A foam-filled tyre cannot be stretched over a full rim, so one side of this small aeroplane's wheel hub has to come off. Design that side.

- The tyre sits on a 90 mm diameter and must be held sideways by a lip at least 3 mm high.
- The hub's end face is flat. A boss 36 mm across and 4 mm high stands at its centre.
- Four M3 countersunk screws lie on a 51 mm circle, with threads in the parts behind. Heads must not stand out.
- The tyre is changed with the wheel on its axle, whose head is 17 mm across.
- Side load: up to 800 N on the lip at one place, half the 1,550 N of a hard landing.
- Wet runways and grit.
- 80 a year.

A flat ring does this job, so it is laser-cut from 4 mm 6061 sheet, tumbled to take off the sharp edges, and painted. Turning it would waste bar.

Its outside is 98 mm, which stands 4 mm above the tyre's seat. The 36.3 mm bore drops over the boss and centres the ring, so the screws only clamp. It also passes over the axle's head, and the tyre can be changed at the aircraft.

Side load bends the lip outward about the screws, on a lever of 47 - 25.5 = 21.5 mm. If 40 mm of the ring's width shares it, less 7 for a screw's countersink, 800 x 21.5 / (33 x 4² / 6) gives 195 MPa, against about 275 at yield. The thickness equals the boss's height, so the two finish flush. The holes are 3.4 mm, countersunk to 6.8 so that the heads lie level.

The part in CadQuery (millimetres):

```python
"""Main hub flange."""

import cadquery as cq

GLUE = 0.3
HUB_D = 90
HUB_LIP = 4
HUB_SCREW_CIRCLE = 51
HUB_BOSS = 36

flange = (
    cq.Workplane("XY")
    .circle(HUB_D / 2 + HUB_LIP)
    .circle((HUB_BOSS + GLUE) / 2)
    .extrude(HUB_LIP)
    .faces(">Z")
    .workplane(origin=(0, 0, HUB_LIP))
    .polarArray(HUB_SCREW_CIRCLE / 2, 0, 360, 4)
    .cskHole(3.4, 6.8, 90)
)

result = flange
```
